Heights here are from the face where this pinion's teeth meet the wheel fixed to it, with the teeth upward.

- Job: drive a servo's output wheel, the most heavily loaded mesh in the train.
- Output wheel: 32 teeth, module 0.5, 20 degrees, shifted -0.45, at 10.5 mm centres, from z = 0.3 to 5.3. Ratio 3.2:1; tooth force 319 N at stall.
- Fixed wheel: hardened steel, 2.2 mm thick, below z = 0. It passes on 0.88 N m, and its own face must not rub on the bush beneath.
- Axle: a stationary hardened pin, 2 mm h6; the gear turns on it in grease at up to about 180 rpm.
- Another gear bears against the upper end at z = 5.3.
- The maker's grinder cannot enter so small a bore.
- Yearly need: 100,000.

The ratio and centres give ten teeth. Unshifted, so few would be undercut, and a shift of +0.45 thickens their roots. The tips come to 6.45 mm and the roots to 4.2 mm, leaving 1.08 mm of steel round the bore.

With 319 N on a 5 mm face, the roots see roughly 380 MPa, so the pinion is 16MnCr5, turned, hobbed and case-hardened. Its teeth run 5.3 mm, past the output wheel's full face.

For the joint, the same teeth continue below z = 0, turned down to 5.4 mm. This stub fits a matching hole in the wheel and carries the torque by shape. It is left soft, because the wheel is hard and one of the two must yield. It is 2.25 mm long, so its end stands 0.05 mm proud and takes the thrust.

The bore is 2.03 mm, reamed and then lapped after hardening. The end faces are ground.

The part in FreeCAD (millimetres):

```python
"""Third pinion."""

import math
import FreeCAD as App
import Part
from FreeCAD import Vector

STAGE_4 = (0.5, 10, 32, 0.02)
PRESSURE_ANGLE = 20
SHIFT = 0.45  # plus on the pinions, minus on the wheels
WHEEL_3_H = 2.2
PINION_3_H = 5.3
STUB_3_D = 5.4
STUB_PROUD = 0.05  # the stub's end is the gear's thrust face
PIN_BORE_D = 2.03  # 0.03 to 0.045 on the h6 pins; too fine for the grinder, so it is reamed, and lapped after hardening
BEVEL = 0.2


def bevel(d, z, size, up=True):
    """To be turned about z and cut away: a chamfer on the end at z of a round of diameter d."""
    back = -2 * size if up else 2 * size
    points = [
        Vector(d / 2 - size, 0, z),
        Vector(d / 2 + size, 0, z),
        Vector(d / 2 + size, 0, z + back),
    ]
    return Part.Face(Part.makePolygon(points + points[:1]))


def tip_d(module, teeth, shift):
    return module * (teeth + 2 + 2 * shift)


def root_d(module, teeth, shift):
    return module * (teeth - 2.5 + 2 * shift)


def tooth_outline(module, teeth, shift=0.0, backlash=0.0, tip=None, inset=0.0):
    """Involute teeth, the first on +x. tip: the diameter that they are turned down to; inset: taken off all round."""
    pressure = math.radians(PRESSURE_ANGLE)
    base = module * teeth / 2 * math.cos(pressure)
    root, top = root_d(module, teeth, shift) / 2 - inset, (tip or tip_d(module, teeth, shift)) / 2 - inset
    thickness = module * (math.pi / 2 + 2 * shift * math.tan(pressure)) - backlash - 2 * inset

    def point(radius, tooth, side):
        roll = math.acos(min(base / radius, 1))
        half = thickness / (module * teeth) + math.tan(pressure) - pressure - math.tan(roll) + roll
        angle = 2 * math.pi * tooth / teeth + side * half
        return Vector(radius * math.cos(angle), radius * math.sin(angle), 0)

    radii = (root, (root + top) / 2, top)
    arcs = []
    for k in range(teeth):
        arcs.append(Part.Arc(*[point(r, k, -1) for r in radii]))
        arcs.append(Part.Arc(point(top, k, -1), point(top, k, 0), point(top, k, 1)))
        arcs.append(Part.Arc(*[point(r, k, 1) for r in radii[::-1]]))
        arcs.append(Part.Arc(point(root, k, 1), point(root, k + 0.5, 0), point(root, k + 1, -1)))
    return Part.Face(Part.Wire([arc.toShape() for arc in arcs]))


def pinion_teeth(stage, tip=None, inset=0.0, shift=SHIFT):
    return tooth_outline(stage[0], stage[1], shift, tip=tip, inset=inset)


stage = STAGE_4
height = PINION_3_H
stub_d = STUB_3_D
wheel_h = WHEEL_3_H

pinion = pinion_teeth(stage).extrude(Vector(0, 0, height))
stub = pinion_teeth(stage, stub_d).extrude(Vector(0, 0, -wheel_h - STUB_PROUD))
pinion = pinion.fuse(stub).removeSplitter()
pinion = pinion.cut(
    bevel(stub_d, -wheel_h - STUB_PROUD, BEVEL, up=False).revolve(Vector(0, 0, 0), Vector(0, 0, 1), 360)
)
pinion = pinion.cut(
    Part.makeCylinder(PIN_BORE_D / 2, height + wheel_h + STUB_PROUD + 2, Vector(0, 0, -wheel_h - STUB_PROUD - 1))
)

result = pinion
Part.show(result)
```
